Design the painted skin that wraps a small van's nose between 184 and 645 mm above the road. The foremost point is the datum: the front wheels' centres lie 490 mm behind it and 255 mm up, with tyres 510 mm in diameter. The body is 1,070 mm wide, and side panels take over above the wheels, behind a 3 mm seam that leans forward from 415 mm back at the wheel opening to 345 mm back at the top edge. Metal supports stand 8 mm behind the outer surface at heights of 387 to 432 and 500 to 506 mm. A 480 x 140 mm number plate sits in the middle, 412 mm up. A dark lip covers the lower centre and lies 15 mm over its edges; it reaches 332 mm up, where it would be 776 mm wide but for its corners of 50 mm radius, and is 882 mm wide at the bottom edge. A glossy front panel, 824 mm wide with corners of 70 mm radius, dips 33 mm into the top edge, with a 2 mm seam round it. A steel beam behind takes collisions, so this part sees only wind, washing and hands. Sixty a year, outdoors.

One piece gives a clean nose without seams at the corners. At sixty a year I vacuum-form it in ABS over a single mould, then trim and drill it on a router. The wall is 3 mm, which leaves 5 mm for elastic adhesive on the supports.

Its wings run about 415 mm back, so release from the mould governs the shape. Each side widens by 12 mm over some 530 mm towards the rear, a draft of 1.3°. The corners have radii of 255 mm and more, which keeps the sheet from thinning there. The face is upright from 250 to 560 mm and leans back above and below.

Across the front it recedes only about 6 mm at the number plate's ends, so a flat plate can be bonded on. The wheel openings have a radius of 283 mm and a flare that stands 14 mm outside the body's width at their edge. Holes of 5.2 mm hold the part for trimming; two of them hide under the plate.

The model, in FreeCAD:

```python
"""Front bumper. x to the van's right, y forward, z up from the road; y = 0 is midway between the axles, so the foremost point lies at y = 1355."""

import math
import FreeCAD as App
import Part
from FreeCAD import Vector

WHEELBASE = 1730
TYRE_R = 255
AXLE = WHEELBASE / 2
SKIN = 3
SEAM = 3
LAP = 15
TOOLING_HOLE = 5.2
HALF = 535
WAIST = 647
HEM = 184
DOOR_REAR = -1159
ARCH_R, FLARE_R, FLARE = 283, 312, 12
ARCH_CLIPS = [(295, -30), (281, 92)]  # holes in the flares that hold the part for trimming, from the wheel's centre
BUMPER_FRONT = 1355
FASCIA_Z = (612, 1419)
FASCIA_HALF = (412, 392)
FRONT_PLATE_Z = 412
SIDES = (1, -1)


def side_view(x=0):
    """Origin and axes of a sketch plane (y, z) that faces +x."""
    return Vector(x, 0, 0), Vector(0, 1, 0), Vector(0, 0, 1)


def rear_view(y=0):
    """Origin and axes of a sketch plane (x, z) that faces -y."""
    return Vector(0, y, 0), Vector(1, 0, 0), Vector(0, 0, 1)


def corner(before, at, after, radius):
    """Where a radius leaves the two edges of a corner, and the cosine of half the turn."""
    a, b = (before - at).normalize(), (after - at).normalize()
    half = (math.pi - a.getAngle(b)) / 2
    reach = radius * math.tan(half)
    return at + a * reach, at + b * reach, math.cos(half)


def outline(points, plane):
    """A face through corners (u, v) or (u, v, radius)."""
    origin, x_dir, y_dir = plane
    spots, runs = [origin + x_dir * p[0] + y_dir * p[1] for p in points], []
    for k, p in enumerate(points):
        if len(p) > 2 and p[2]:
            a, b, c = corner(spots[k - 1], spots[k], spots[(k + 1) % len(spots)], p[2])
            runs.append((a, ((a + b) * 0.5 + spots[k] * c) * (1 / (1 + c)), b))
        else:
            runs.append((spots[k],))
    edges = []
    for run, following in zip(runs, runs[1:] + runs[:1]):
        if len(run) == 3:
            edges.append(Part.Arc(*run).toShape())
        if (run[-1] - following[0]).Length > 1e-5:
            edges.append(Part.LineSegment(run[-1], following[0]).toShape())
    return Part.Face(Part.Wire(edges))


def both_sides(half):
    """An outline from its right half."""
    return half + [(-p[0], *p[1:]) for p in half[::-1] if p[0]]


def slab(points, plane, amount):
    return outline(points, plane).extrude(plane[1].cross(plane[2]) * amount)


def holes(plane, spots, d, amount):
    origin, x_dir, y_dir = plane
    return [Part.makeCylinder(d / 2, amount, origin + x_dir * u + y_dir * v, x_dir.cross(y_dir)) for u, v in spots]


def grid(us, vs):
    return [(u, v) for u in us for v in vs]


def bezier_face(poles, weights):
    surface = Part.BezierSurface()
    surface.increase(len(poles) - 1, len(poles[0]) - 1)
    for i, row in enumerate(poles):
        for j, pole in enumerate(row):
            surface.setPole(i + 1, j + 1, pole, weights[i][j])
    return surface.toShape()


def bezier_edge(poles, weights):
    curve = Part.BezierCurve()
    curve.setPoles(poles)
    for i, weight in enumerate(weights):
        curve.setWeight(i + 1, weight)
    return curve.toShape()


def sculpt(rings, wall=0):
    """A smooth solid through rings (blend, [(x, y, z, radius), ...]), each anticlockwise about the way to the next; the first and last are flat.
    Each ring's edge is rounded over its blend. With wall: the solid that much further in."""
    rows = []
    for _, ring in rings:
        spots = [Vector(*p[:3]) for p in ring]
        turns = [corner(spots[k - 1], spots[k], spots[(k + 1) % len(ring)], p[3]) for k, p in enumerate(ring)]
        rows.append([pole for (a, b, c), at in zip(turns, spots) for pole in ((a, 1), (at, c), (b, 1))])

    def toward(row, other, blend):
        f = min(0.48, blend * len(row) / sum((p - q).Length for (p, _), (q, _) in zip(row, other)))
        return [(p + (q - p) * f, v + (w - v) * f) for (p, v), (q, w) in zip(row, other)]

    net, n = [rows[0]], len(rows[0])
    for before, row, after, (blend, _) in zip(rows, rows[1:], rows[2:], rings[1:-1]):
        net += [toward(row, before, blend), [(p, 0.75 * w) for p, w in row], toward(row, after, blend)]
    net.append(rows[-1])

    def inward(i, j):
        p = net[i][j][0]
        if not wall:
            return p
        normals = [((net[i][(j + s) % n][0] - p) * s).cross((net[i + t][j][0] - p) * t).normalize() for s in SIDES for t in SIDES if 0 <= i + t < len(net)]
        mean = sum(normals, Vector()) * (1 / len(normals))
        shift = mean * (-wall / mean.dot(mean))
        if i in (0, len(net) - 1):
            up = (net[i][4][0] - net[i][1][0]).cross(net[i][7][0] - net[i][1][0])
            run = net[1 if i == 0 else i - 1][j][0] - p
            shift = shift - run * (shift.dot(up) / run.dot(up))
        return p + shift

    poles = [[inward(i, j) for j in range(n)] for i in range(len(net))]
    around = [span for j in range(0, n, 3) for span in ((j, j + 1, j + 2), (j + 2, (j + 3) % n))]
    along = [span for i in range(0, len(net), 3) for span in ((i, i + 1), (i + 1, i + 2, i + 3)) if span[-1] < len(net)]
    patches = [bezier_face([[poles[i][j] for j in js] for i in span], [[net[i][j][1] for j in js] for i in span]) for span in along for js in around]
    ends = [Part.Face(Part.Wire([bezier_edge([poles[i][j] for j in js], [net[i][j][1] for j in js]) for js in around])) for i in (0, -1)]
    skin = Part.makeCompound(patches + ends)
    skin.sewShape()
    return Part.makeSolid(skin)


def level(z, points):
    return [(p[0], p[1], z, p[2]) for p in points]


def flare(y, side, wall):
    """The raised lip round a wheel arch."""
    top, edge = HALF + FLARE - wall, FLARE_R - 0.3 * wall
    centre, axis = Vector(0, y, TYRE_R), Vector(side, 0, 0)
    profile = [(0, top - 110), (edge + 96 - wall / 2, top - 110), (edge + 40 - wall / 2, top - 25 + 0.3 * wall, 40 - wall), (edge, top, 20 - wall), (0, top + 25)]
    return outline(profile, (centre, Vector(0, 0, -1), axis)).revolve(centre, axis, 360)


def arch(y):
    return slab([(y - ARCH_R, 0), (y + ARCH_R, 0), (y + ARCH_R, TYRE_R + ARCH_R, ARCH_R - 5), (y - ARCH_R, TYRE_R + ARCH_R, ARCH_R - 5)], side_view(-600), 1200)


def fascia_outline(grow=0):
    return both_sides([(FASCIA_HALF[0] + grow, FASCIA_Z[0] - grow, 70 + grow), (FASCIA_HALF[1] + grow, FASCIA_Z[1] + grow, 70 + grow)])


def sill_outline(grow=0):
    """The side panel's outline; its sloping front edge is the seam with this part."""
    return [(DOOR_REAR + SEAM / 2 - grow, 700), (DOOR_REAR + SEAM / 2 - grow, 455 - grow / 2, 30 + grow), (-1040, 385 - grow), (850 + grow, 385 - grow), (1040 + grow, 700)]


def front_bumper_body(wall=0):
    rows = [(0, 120, -22, 255), (30, 250, 0, 255), (25, 560, 0, 275), (15, 606, -27, 305), (0, 700, -38, 325)]  # blend, z, set-back, corner radius
    return sculpt([(blend, level(z, both_sides([(HALF + 3, 800, 5), (HALF - 9, BUMPER_FRONT + back - 22, r), (130, BUMPER_FRONT + back, 1000)]))) for blend, z, back, r in rows], wall)


def front_bumper_form(wall=0):
    body = front_bumper_body(wall)
    for side in SIDES:
        body = body.fuse(flare(AXLE, side, wall))
    return body.removeSplitter()


def lip_outline(grow=0):
    return both_sides([(448 + grow, HEM - 20), (388 + grow, 332 + grow, 50 + grow)])


bumper = front_bumper_form().cut(front_bumper_form(SKIN))
bumper = bumper.common(Part.makeBox(1200, 500, WAIST - 2 - HEM, Vector(-600, 900, HEM)))
bumper = bumper.cut(slab(sill_outline(SEAM), side_view(-600), 1200))
bumper = bumper.cut(arch(AXLE))
bumper = bumper.cut(slab(fascia_outline(2), rear_view(1400), 220))
bumper = bumper.cut(slab(lip_outline(-LAP), rear_view(1400), 200))
drills = holes(rear_view(1400), grid((-200, 200), [FRONT_PLATE_Z + 45]), TOOLING_HOLE, 100)  # under the number plate
drills += holes(side_view(-600), [(AXLE + u, TYRE_R + v) for u, v in ARCH_CLIPS], TOOLING_HOLE, 1200)
for drill in drills:
    bumper = bumper.cut(drill)

result = bumper
Part.show(result)
```
